- Leads wash liquid through a metal bar to a removable head, and holds the seal between them. One tube feeds, the other returns priming liquid.
- Datum: the bar's top at z 0, where the head's flat face lands.
- Bar: 24 thick, bore 9.5, with a recess 10.8 across and 3.1 deep on top.
- Seal: O-ring 5 x 2, to be squeezed by a fifth; about 30 N.
- Below: a push-in elbow for a 6 mm stem. Its mouth is at z -36 and its socket ends at z -53. Its release collar must stay free to move, so the stem needs at least 18.5.
- Flow 14.4 mL/s at up to 0.5 bar; salt buffer with detergent.
- Must stay put when the head is pulled off.
- 800 a year.

The tube is wetted all the time and sits in a press fit, so it must not swell. PET keeps its size in water, where nylon would grow, and it turns well.

At the top is a cup, 10.7 outside and 8.9 inside. The O-ring's 9.0 rim is lightly gripped there, so it stays when the head comes off. The cup's floor lies 1.6 below the bar's face, which squeezes the 2 mm cord by 20%.

The body is 9.56 in a 9.5 bore and is pressed in from above, with a tapered end to start it. Below the bar come three ribs of 9.3, thin enough to pass the bore. The last 19 mm is the 6 mm stem: 17 fills the socket and 2 leaves the collar free.

The bore is 4, so the liquid runs at 14.4/12.6 = 1.1 m/s.

The part in CadQuery (millimetres):

```python
"""Liquid tube. z 0 is the cup's floor, on which the seal lies: 1.6 below the bar's top."""

import cadquery as cq

LEAD_IN = 0.4
STEM_D, STEM_BORE, STEM_L = 6, 4, 18.5  # push-in stem of size 6: STEM_L is its least length, with the elbow's release collar 1.5 free; here it comes out at 19, with 2 free
ELBOW_SOCKET = 17
ELBOW_DROP = 21
BAR_Z0 = 122
BAR_Z1 = 146
BAR_H = BAR_Z1 - BAR_Z0
SEAL_SINK = 1.6
CUP_D, CUP_BORE, CUP_DEPTH, CUP_FLOOR, TUBE_BORE = 10.7, 8.9, 1.5, 1.5, 9.5  # the seal lies in a cup on its tube
LIQUID_ELBOW_Z = 89

TUBE_SEAT, TUBE_GRIP, RIB_D, RIB_ROOT, RIB_PITCH = BAR_H - SEAL_SINK, 0.06, 9.3, 8, 4


def tube_length(elbow_z):
    return BAR_Z1 - SEAL_SINK - (elbow_z + ELBOW_DROP - ELBOW_SOCKET)


def tube_ribs(elbow_z):
    """How far each rib's upper face lies under the seal."""
    return [TUBE_SEAT + k * RIB_PITCH for k in range(int((tube_length(elbow_z) - TUBE_SEAT - STEM_L + RIB_PITCH / 2) // RIB_PITCH))]


elbow_z = LIQUID_ELBOW_Z

tube = (
    cq.Workplane("XY")
    .circle(STEM_D / 2)
    .extrude(-tube_length(elbow_z))
    .faces("<Z")
    .edges()
    .chamfer(LEAD_IN)
)
tube = tube.union(cq.Workplane("XY").circle(RIB_ROOT / 2).extrude(-tube_ribs(elbow_z)[-1]))  # the ribs end above the elbow's socket
tube = tube.union(cq.Workplane("XY").circle((TUBE_BORE + TUBE_GRIP) / 2).extrude(1 - TUBE_SEAT))
tube = tube.union(
    cq.Workplane(obj=cq.Solid.makeCone(RIB_D / 2, (TUBE_BORE + TUBE_GRIP) / 2, 1, cq.Vector(0, 0, -TUBE_SEAT)))
)
for depth in tube_ribs(elbow_z):
    tube = tube.union(cq.Workplane("XY", origin=(0, 0, -depth)).circle(RIB_D / 2).extrude(-RIB_PITCH / 2))
tube = tube.union(
    cq.Workplane("XY", origin=(0, 0, CUP_DEPTH)).circle(CUP_D / 2).extrude(-(CUP_DEPTH + CUP_FLOOR))
)

# the seal's cup and the bore, with a lead-in at the stem's end
tube = tube.faces(">Z").workplane(origin=(0, 0, 0)).cboreHole(STEM_BORE, CUP_BORE, CUP_DEPTH)
tube = tube.faces("<Z").edges(cq.selectors.RadiusNthSelector(0)).chamfer(LEAD_IN / 2)

result = tube
```
